Each of the two upper corners of a transmitter's face has a sunken flat with a toggle switch, and wants a dark, wipeable facing. From the switch's axis, x outward and y up, the flat is bounded below by a step at y = -8 and inside by a step that runs from (-17, -8) to (-25, 14). A 1 mm blend at the foot of each step takes up the first 0.64 mm of the flat. Outside and above, the case's rounded edge passes near (23, 3), (10, 10) and (-23, 19). The switch has a 6 mm bush, and a 10.5 mm washer and nut clamp down on the facing. The other corner is the mirror image. 4,000 pieces a year, and fingers rub them constantly.

A facing that carries no load can be film: 0.5 mm PET, self-adhesive, cut with a simple die. The outline has five corners that follow the flat and keep about 1 to 5 mm back from steps and rounded edge, so a slightly crooked hand placement doesn't ride up. Along the lower step the blend sets the distance: the film's edge, at y = -6.2, is 1.8 mm from the step and 1.16 mm from the blend, which allows a turn of about 4° about the switch. An edge 1 mm lower would be only 0.16 mm from the blend, and a turn of about 0.6° would use that up. Corners have a 2 mm radius, because sharp ones lift under the fingers.

The hole is 6.4 mm, 0.2 mm clear all round the bush. It locates the film, and the 10.5 mm washer hides its edge and clamps the film as well as the glue does. Since the film is plain and flat, the same blank turned over fits the opposite corner. One die then serves all 4,000, with adhesive put on whichever side lies down.

The model, in OpenSCAD:

```openscad
// Shoulder plate for the right-hand corner, as one looks at the face; the other is the same blank turned over.
//
// x is measured from the middle of the transmitter's face and y up the face, so the switch's axis stands at
// face_toggle. z = 0 is the side that lies down.

$fn = 96;

face_toggle = [53, 144.5];
film_t = 0.5;

shoulder_corners = [[37.5, 138.3], [71.5, 138.3], [68, 149], [55, 154.6], [30, 158.5]];
shoulder_radius = 2;
shoulder_holes = [[face_toggle.x, face_toggle.y, 6.4]];  // x, y, diameter

module rounded(points, radius) {
    offset(r = radius)
        offset(delta = -radius)
            polygon(points);
}

module film(corners, radius, holes) {
    linear_extrude(height = film_t)
        difference() {
            rounded(corners, radius);
            for (h = holes)
                translate([h[0], h[1]])
                    circle(d = h[2]);
        }
}

film(shoulder_corners, shoulder_radius, shoulder_holes);
```
